A driver presses this round key to get a disc back from a car CD player. It works in a 12.5 mm hole in a plastic wall 2 mm thick. Measured backwards from the wall's front face, the button of a tact switch stands at 4.2 mm, centred on the hole; it moves 0.25 mm at 2.6 N and returns the key. In front of the wall there is 2.0 mm of room when the unit's panel is shut. The key goes in from behind before the switch board is fitted and must not fall out forwards. A hard press is 25 N, and the air is between -20 and 70 °C. The yearly need is 100,000.

The key has to stay captive, reach the switch and clear the shut panel. I mould it in polycarbonate, which is tough and well below softening at 70 °C.

The body is 12 mm across, so it has 0.25 mm all round in the hole. It stands 0.8 mm proud of the wall, less than half of the room in front, and is still 0.55 mm proud when pressed. A flange of 14.5 mm behind the wall keeps it in, with 0.3 mm of play so that the switch and not the wall sets its rest position.

The back is cored out to 9.5 mm across, which leaves a face 1.3 mm thick. A 2.5 mm stem in the middle reaches the switch button. At 25 N its tip carries 25 / 4.4 = 5.7 MPa. The front edge is rounded by 0.5 mm, and the flange's edge takes the gate, out of sight.

CAD program (FreeCAD, mm):

```python
"""Eject key. z = 0 is the front of its flange."""

import math

import FreeCAD as App
import Part
from FreeCAD import Vector

DRAFT = 1
KEY_PLAY = 0.3
RECESS = 4
FLOOR = 2
EJECT_D = 12.5
BOSS_Y = 12.5
WALL = 1.5
KEY_GAP = 0.25
SWITCH_H = 4.3


def drafted(radius, height, base, direction=Vector(0, 0, 1)):
    """Round boss that narrows by DRAFT away from its base."""
    top = radius - height * math.tan(math.radians(DRAFT))
    return Part.makeCone(radius, top, height, base, direction)


flange = Part.makeCylinder(EJECT_D / 2 + 1, 1, Vector(0, 0, -1))

cap_h = KEY_PLAY + FLOOR + 0.8
cap = drafted(EJECT_D / 2 - KEY_GAP, cap_h, Vector(0, 0, 0))
rim = [e for e in cap.Edges if e.BoundBox.ZMin > cap_h / 2]
cap = cap.makeFillet(0.5, rim)

hollow = drafted(EJECT_D / 2 - WALL, 2.8, Vector(0, 0, -1))
post = drafted(
    2.5 / 2,
    BOSS_Y + 1.8 - RECESS - FLOOR - KEY_PLAY - SWITCH_H,
    Vector(0, 0, 1.8),
    Vector(0, 0, -1),
)

key = flange.fuse(cap).cut(hollow).fuse(post).removeSplitter()

result = key
Part.show(result)
```
